Two crossed blades of hand snips turn on this piece, and it also sets how hard they press together. Heights run down from the outer face of the upper blade:

- 0 to 6.5 mm: upper blade, 8.05 mm hole, free to turn. Its faced seat is 13 mm in diameter.
- 6.5 to 10 mm: lower blade, 8.00 mm socket.
- 10 to 13 mm: lower blade, tapped M7 × 1.
- Below 13 mm: an M7 locknut, 7.5 mm high.

Cutting loads it across the joint at 6.5 mm with 1,960 N; a full squeeze with the jaws blocked 33 mm ahead gives 5,200 N. The owner must be able to set it to a few hundredths of a millimetre, and again as the blades wear, with a common spanner. It is exposed to damp and oil. 60,000 a year.

Cross load and fine setting call for a plain bearing length and a separate thread. The shank is ground to 7.98 mm and is 8.8 mm long, so it runs 2.3 mm into the socket. A full squeeze gives 5,200 / (2.3 × 8) = 283 MPa of bearing pressure there, and 104 MPa of shear in the shank. I cold-head the bolt from 23MnB4, roll the thread, harden it to class 10.9 and zinc plate it.

Between shank and thread is a groove 5.7 mm in diameter and 1.5 mm long. It passes the tapped hole, so the bolt can be drawn in as the blades wear. About 1.2 mm remains between the shank's end and the socket's floor. Total length under the head is 22 mm, enough to pass through the nut.

The hexagon head is 11 mm across flats, fits inside the 13 mm seat and is 4.4 mm high. Its top is sunk 0.5 mm round six ribs.

CAD program (CadQuery, mm):

```python
"""Pivot bolt."""

import math
import cadquery as cq

POINT = 0.5
BOLT_D, BOLT_PITCH, BOLT_L = 7, 1, 22  # M7
SOCKET_D = 8
SHANK_D, BOLT_SHANK, RUN_OUT = SOCKET_D - 0.02, 8.8, 1.5 * BOLT_PITCH
BOLT_NECK_D, BOLT_NECK_R = 5.7, 0.2  # the thread runs out into a groove that passes the tapped hole, so the bolt can be set and taken up
HEX_AF, HEX_H = 11, 4.4  # for an 11 mm spanner
RIB_FROM, RIB_W, INDENT_D, INDENT = 1.6, 1, 9, 0.5  # the ribs run on to the rim


def bolt_indent():
    """The sunk face of the bolt's head, in which six ribs stand."""
    floor = cq.Workplane("XY", origin=(0, 0, HEX_H - INDENT))
    ribs = floor.polarArray(RIB_FROM + INDENT_D / 2, 30, 360, 6).rect(INDENT_D, RIB_W).extrude(INDENT)
    return floor.circle(INDENT_D / 2).extrude(INDENT).cut(ribs)


r, neck, end = BOLT_D / 2, BOLT_NECK_D / 2, -BOLT_SHANK - RUN_OUT
stem = (
    cq.Workplane("XZ")
    .polyline([(0, -BOLT_L), (r - POINT, -BOLT_L), (r, POINT - BOLT_L), (r, end), (neck, end), (neck, -BOLT_SHANK),
               (SHANK_D / 2, -BOLT_SHANK), (SHANK_D / 2, 0), (0, 0)])
    .close()
    .revolve(360, (0, 0, 0), (0, 1, 0))
    .edges(cq.selectors.RadiusNthSelector(0))
    .fillet(BOLT_NECK_R)
)

head = (
    cq.Workplane("XZ")
    .polyline([(0, 0), (HEX_AF * 0.6, 0), (HEX_AF * 0.6, HEX_H - 0.8), (HEX_AF / 2 - 0.2, HEX_H), (0, HEX_H)])
    .close()
    .revolve(360, (0, 0, 0), (0, 1, 0))
    .intersect(cq.Workplane("XY").polygon(6, HEX_AF / math.cos(math.pi / 6)).extrude(HEX_H))
)

result = stem.union(head).cut(bolt_indent())
```
